Two of these hold a 22 kg battery down on its tray inside a tracked carrier.

Datum: the tray's surface, at the middle of the battery.
- Battery: 300 mm wide, 215 mm high, 230 mm long.
- M6 threads in the tray, 167 mm to each side of the middle. The two holders stand 55 mm ahead of the middle and 50 mm behind it.
- A foam pad on top of the battery is squeezed into a 4 mm gap.
- The battery's terminals start 82 mm behind the middle and must stay clear.
- Load: 5 g upward when the machine drops off a ramp, shared by both, so 540 N each.
- The battery is lifted out through a hatch above, so both must come off from above with a hex key.

200 a year; dry, with some condensation.

A strip bent over the battery like a hat does the whole job: two feet, two legs and a bridge. Inside it is 302 mm wide, 1 mm clear of the battery on each side, and 219 mm high, which leaves the 4 mm for the pad.

The feet decide the thickness. Each leg pulls 270 N, about 10 mm from the edge of its screw's head. On a strip 30 mm wide and 2 mm thick that bends the foot to 2,700 / 20 = 135 MPa. At 1.5 mm it would be 240, past the yield of S235.

With a width of 30 mm the rear strap ends 65 mm behind the middle, 17 mm short of the terminals.

It is laser-cut with its two 6.6 mm holes, then folded four times, feet first, with an inside radius of 2 mm. Zinc plating is enough in there.

The part in FreeCAD (millimetres):

```python
"""Battery strap. The origin lies on the tray's surface, at the middle of the strap's own width."""

import FreeCAD as App
import Part
from FreeCAD import Vector
import math

CLEAR = {3: 3.4, 4: 4.5, 5: 5.5, 6: 6.6, 8: 9, 10: 11, 12: 13}  # clearance holes
BATTERY = (300, 230, 215)
STRAP_W = 30
STRAP_T = 2
STRAP_SCREW_X = 167
STRAP_END_X = 178
PAD_GAP = 4


def rounded(corners, y):
    """A face in the XZ plane at y: each corner is (x, z, radius), all corners are square."""
    points = [Vector(x, y, z) for x, z, r in corners]
    starts, ends, arcs = [], [], []
    for i, (x, z, r) in enumerate(corners):
        p = points[i]
        back = (points[i - 1] - p).normalize()
        ahead = (points[(i + 1) % len(points)] - p).normalize()
        starts.append(p + back * r)
        ends.append(p + ahead * r)
        if r:
            middle = p + (back + ahead) * (r * (1 - math.sqrt(0.5)))
            arcs.append(Part.Arc(starts[-1], middle, ends[-1]).toShape())
        else:
            arcs.append(None)
    edges = []
    for i, arc in enumerate(arcs):
        if arc:
            edges.append(arc)
        edges.append(Part.LineSegment(ends[i], starts[(i + 1) % len(starts)]).toShape())
    return Part.Face(Part.Wire(edges))


half, height = BATTERY[0] / 2 + 1, BATTERY[2] + PAD_GAP
outer, top = half + STRAP_T, height + STRAP_T
r_in, r_out = STRAP_T, 2 * STRAP_T  # inside and outside of each bend

section = rounded([
    # the face towards the battery
    (-STRAP_END_X, 0, 0),
    (-half, 0, r_out),
    (-half, height, r_in),
    (half, height, r_in),
    (half, 0, r_out),
    (STRAP_END_X, 0, 0),
    # the face away from it
    (STRAP_END_X, STRAP_T, 0),
    (outer, STRAP_T, r_in),
    (outer, top, r_out),
    (-outer, top, r_out),
    (-outer, STRAP_T, r_in),
    (-STRAP_END_X, STRAP_T, 0),
], -STRAP_W / 2)
strap = section.extrude(Vector(0, STRAP_W, 0))

for x in (-STRAP_SCREW_X, STRAP_SCREW_X):
    strap = strap.cut(Part.makeCylinder(CLEAR[6] / 2, STRAP_T + 2, Vector(x, 0, -1)))

result = strap
Part.show(result)
```
